- Anchors five cables where a robot's forearm tube meets its wrist, so that forearm roll of ±360° twists them only on the tube's side.
- Seat: a round recess in the wrist casting, Ø84. Its floor has a Ø64 opening for the cables.
- The tube's spigot, Ø76 inside and about Ø90 outside, closes the recess and leaves 10 mm between its end and the floor.
- Cables: two of 4.5 mm, two of 4.2 mm and an earth lead of 3.5 mm. Their plugs are already on.
- No tool reaches the place once the tube is on.
- Dry, indoors.
- Quantity: 400 a year.

The tube's own screws can do the clamping if the anchor is soft and slightly too large. I mould it in NBR, 85 mm across and 11 mm long for a space of 84 × 10 mm. Fitting the tube then squeezes its rim by 1 mm each way, with no extra fastener.

The rim is full height from 35 mm radius outward; from 38 mm spigot and floor face each other. A hub of 14 mm radius, also 11 mm long, grips the cables. Between them a 6 mm web is enough, since nothing presses there.

The earth lead lies in the middle and the four motor cables on a 7 mm radius, a quarter turn apart. Every hole is 0.4 mm under its cable. At least 3.4 mm of rubber stays between holes. The cables are laid in through knife cuts.

The model, in CadQuery:

```python
"""Fork insert. A hub that grips the cables, a web, and a rim that is squeezed in its seat."""

import math
import cadquery as cq

# The cables and tubes of the harness: diameter, and layer and angle in the bundle
EARTH_D = 3.5
BEND_PAIR, TWIST_PAIR = ((4.5, 1, 45), (4.5, 1, 315)), ((4.2, 1, 135), (4.2, 1, 225))
FORK_EARTH_LEAD = (EARTH_D, 0, 300)
WRIST_STRANDS = (FORK_EARTH_LEAD,) + BEND_PAIR + TWIST_PAIR
FORK_LAYERS = (0, 7)
PINCH = 0.4  # an insert's holes are so much smaller than their cables
FORK_INSERT = (85, 11)
FORK_WEB = (14, 35, 6)  # of the fork's insert: inner and outer radius, thickness


def rubber_plug(size, strands, layers):
    """A rubber plug with a hole for each cable. The knife cuts through which the cables are laid in are left out"""
    plug = cq.Workplane("XY").circle(size[0] / 2).extrude(size[1] / 2, both=True)
    for d, layer, angle in strands:
        r, a = layers[layer], math.radians(angle)
        hole = (
            cq.Workplane("XY")
            .center(r * math.cos(a), r * math.sin(a))
            .circle((d - PINCH) / 2)
            .extrude(size[1] / 2, both=True)
        )
        plug = plug.cut(hole)
    return plug


hub, rim, web = FORK_WEB
low, floor = -FORK_INSERT[1] / 2, FORK_INSERT[1] / 2 - web
groove = (
    cq.Workplane("XZ")
    .polyline([(hub, low), (rim, low), (rim - 1, floor), (hub + 1, floor)])
    .close()
    .revolve(360, (0, 0, 0), (0, 1, 0))
    .edges(">Z")
    .fillet(2)
)

result = rubber_plug(FORK_INSERT, WRIST_STRANDS, FORK_LAYERS).cut(groove)
```
